Two cross tubes, 20 mm square, lie under the battery bay of a wheeled robot, their centres 126 mm and their undersides 116 mm above ground. Their centres are 170 mm apart and they end 285 mm from the robot's middle. A tubular guard hoop stands on each end, 275 mm out. On each side a member must tie the two ends together, so that a knock on one hoop is shared by both. It also serves as a jacking point: half of the loaded robot, 1.07 kN, may rest on the middle of it. It lives outdoors close to wet ground, and 100 are needed a year.

Between the facing sides of the cross tubes there are 170 - 20 = 150 mm, so this is a 150 mm length of tube, sawn square and butt welded. I use S235 tube of 20 x 20 x 1.5. It matches the cross tubes, so all faces come flush and the corner welds are simple.

On the jack it bends with at most 1,070 × 150 / 4 = 40 N m. Its section modulus is about 608 mm³, which gives 66 MPa, far below yield. A smaller section would carry that too, but it would leave a step at the corners. There are no holes or mitres. Powder coat goes on after welding.

The model, in build123d:

```python
"""Floor side tube.

Drawn along x from one end, its axis on y = z = 0; in the robot it runs fore and aft between the cross tubes.
"""

import math
from build123d import *

def tan(degrees):
    return math.tan(math.radians(degrees))


TUBE, TUBE_WALL, TUBE_R = 20, 1.5, 2
HOOP_Y = (260, 430)
BAY_L = HOOP_Y[1] - HOOP_Y[0]
CUT = Mode.SUBTRACT
length = BAY_L - TUBE
start = 0
end = 0
width = TUBE
wall = TUBE_WALL

with BuildPart() as tube:
    with BuildSketch(Plane.YZ.offset(-width)):
        RectangleRounded(width, TUBE, TUBE_R + wall - TUBE_WALL)
        RectangleRounded(width - 2 * wall, TUBE - 2 * wall, TUBE_R - TUBE_WALL, mode=CUT)
    extrude(amount=length + 2 * width)
    split(bisect_by=Plane((0, 0, 0), z_dir=(1, -tan(start), 0)))
    split(bisect_by=Plane((length, 0, 0), z_dir=(-1, tan(end), 0)))

result = tube.part
```
